- Insulates one coil side from the earthed steel of a motor's stator slot.
- Slot, measured from the motor's axis: starts at 18.5 mm, where it is 3.3 mm wide, and widens between straight sides at 10° each. Its round bottom has a 2.65 mm radius centred at 24.5 mm.
- Toward the axis, tooth tips leave a mouth 1.8 mm wide, through which the coil enters.
- A slot wedge, a cap of 0.25 mm film as long as the liner, goes in with the coil. It lies between coil and tooth tips, and its flanks reach 2.5 mm down inside the liner.
- Stack length 50 mm; its sheets may stagger by about 0.1 mm.
- The coil needs 19 mm² and bends sideways as it leaves the slot.
- 230 V motor on a 325 V supply bus; winding at 130 °C, tripped at 140 °C. Varnished afterwards.
- 18,000 a year.

The liner has to bar 325 V at 130 °C while taking little of the slot. Polyester film faced with aramid paper for class F, 0.25 mm thick in all, does that. Strips are cut on a steel-rule die and formed hot over a mandrel, so they keep the slot's shape.

The section is a U, open toward the axis so that the coil can enter. On that side the wedge, not the liner, keeps the coil off the steel, so no slot may go without one. Its legs run right up under the tooth tips, which stop it from riding out. All round, 0.11 mm of play takes up the stagger of the sheets and later fills with varnish.

At 54 mm it stands 2 mm out of the stack at each end. These cuffs keep the wire off the sharp end sheets where the coil begins to turn.

CAD program (CadQuery, mm):

```python
"""Slot liner."""

import math
import cadquery as cq

SLOTS = 18
SLOT_PITCH = 360 / SLOTS
LAMINATIONS, LAMINATION_T = 100, 0.5
STACK_L = LAMINATIONS * LAMINATION_T
TOOTH_W = 3.2
SLOT_TOP = 18.5
SLOT_R = 2.65
SLOT_CENTRE = (SLOT_R + TOOTH_W / 2) / math.sin(math.radians(SLOT_PITCH / 2))
FILM_T, LINER_CUFF, SLOT_PLAY = 0.25, 2, 0.11  # the play takes up the sheets' stagger, and fills with varnish
LINER_TOP, LINER_INSIDE = SLOT_TOP + SLOT_PLAY, SLOT_PLAY + FILM_T  # the liner runs up under the tooth tips
LINER_L = STACK_L + 2 * LINER_CUFF


def polar(radius, angle, z=0):
    return radius * math.cos(math.radians(angle)), radius * math.sin(math.radians(angle)), z


def slot_half_width(x, inset=0):
    """Half the slot at x from the axis, between teeth with parallel sides."""
    half = math.radians(SLOT_PITCH / 2)
    return x * math.tan(half) - (TOOTH_W / 2 + inset) / math.cos(half)


def slot_room(top, inset=0):
    """The slot on +x, from top outward, less a lining of that thickness."""
    meet = SLOT_CENTRE + polar(SLOT_R - inset, 90 + SLOT_PITCH / 2)[0]
    corners = [(x, side * slot_half_width(x, inset)) for x, side in ((meet, 1), (top, 1), (top, -1), (meet, -1))]
    return (
        cq.Workplane("XY")
        .polyline(corners)
        .threePointArc((SLOT_CENTRE + SLOT_R - inset, 0), corners[0])
        .close()
    )


liner = (
    slot_room(LINER_TOP, SLOT_PLAY)
    .extrude(LINER_L)
    .cut(slot_room(SLOT_TOP, LINER_INSIDE).extrude(LINER_L))
)

result = liner
```
